The carrying handle of a guitar case swings between two of these parts, 40,000 a year, fixed to a flat plastic wall 2.3 mm thick. Each holds one 4 mm pin, parallel to the rim, 12 mm out from the wall and 14 mm down it from the parting line; on the pin turns a handle leg 14 mm wide and 16 mm thick that ends 7 mm beyond the pin, and swings from hanging along the wall to standing straight out. The pull is 175 N straight out from the wall, a metal rim stands 1.2 mm proud of it down to 10.5 mm, and the part is in plain view and in the rain.

Two lugs on a plate with a step underneath are one shot in a zinc die casting, and several bends in sheet. The casting is chromed.

The plate is 54 x 19 x 3 mm. The hanging leg comes within 4 mm of the wall, so a 3 mm plate leaves it 1 mm. Two 4 mm rivets, 38 mm apart and 17 mm down, hold it. Between the lugs the plate bends with 87.5 N x 9 mm = 790 N mm, about 34 MPa, which is low for zinc.

The plate's upper edge overlaps the rim, so its underside is stepped 1.4 mm there, which clears the metal by 0.2 mm.

The lugs are 5 mm thick and 15 mm apart, so the leg has 0.5 mm a side. They taper 1 degree to leave the die, and their ends are rounded 5 mm about the pin. The 4.2 mm pin hole is drilled through both at once, so that it lines up.

The model, in CadQuery:

```python
"""Handle mount.

The origin is on the wall, midway between the rivets. Z points out from the wall
and Y up to the parting line, which is at Y = 17.
"""

import cadquery as cq

HOLE_D = 4.2
VAL_H = 10.5
MOUNT_L, MOUNT_W, MOUNT_T, MOUNT_PITCH, MOUNT_DEEP, REBATE = 54, 19, 3, 38, 17, 1.4
LUG_T, LUG_W, LUG_R, LUG_OUT, LUG_UP, LUG_GAP = 5, 11, 5, 12, 3, 15

rebate = (
    cq.Workplane("XY", origin=(0, MOUNT_DEEP - VAL_H - 0.5, 0))  # here the plate laps over the metal rim
    .box(MOUNT_L, MOUNT_W, 2 * REBATE, centered=(True, False, True))
)

lug = (
    cq.Workplane("XY", origin=(0, LUG_UP, MOUNT_T))
    .rect(LUG_T, LUG_W)
    .extrude(LUG_OUT + LUG_R - MOUNT_T, taper=1)
    .faces(">Z")
    .edges("|X")
    .fillet(LUG_R)
)
lug_x = (LUG_GAP + LUG_T) / 2

mount = (
    cq.Workplane("XY")
    .slot2D(MOUNT_L, MOUNT_W)
    .extrude(MOUNT_T)
    .cut(rebate)
    .union(lug.translate((-lug_x, 0, 0)))
    .union(lug.translate((lug_x, 0, 0)))
)

# the feet of the lugs
mount = mount.edges(
    cq.selectors.BoxSelector(
        (-lug_x - LUG_T / 2 - 0.1, LUG_UP - LUG_W / 2 - 0.1, MOUNT_T - 0.1),
        (lug_x + LUG_T / 2 + 0.1, LUG_UP + LUG_W / 2 + 0.1, MOUNT_T + 0.1),
        boundingbox=True,
    )
).fillet(0.5)

result = (
    mount
    .copyWorkplane(cq.Workplane("XY", origin=(0, 0, MOUNT_T)))
    .rarray(MOUNT_PITCH, 1, 2, 1)
    .hole(HOLE_D)
    .copyWorkplane(cq.Workplane("YZ", origin=(MOUNT_L / 2, LUG_UP, LUG_OUT)))
    .hole(HOLE_D)
)
```
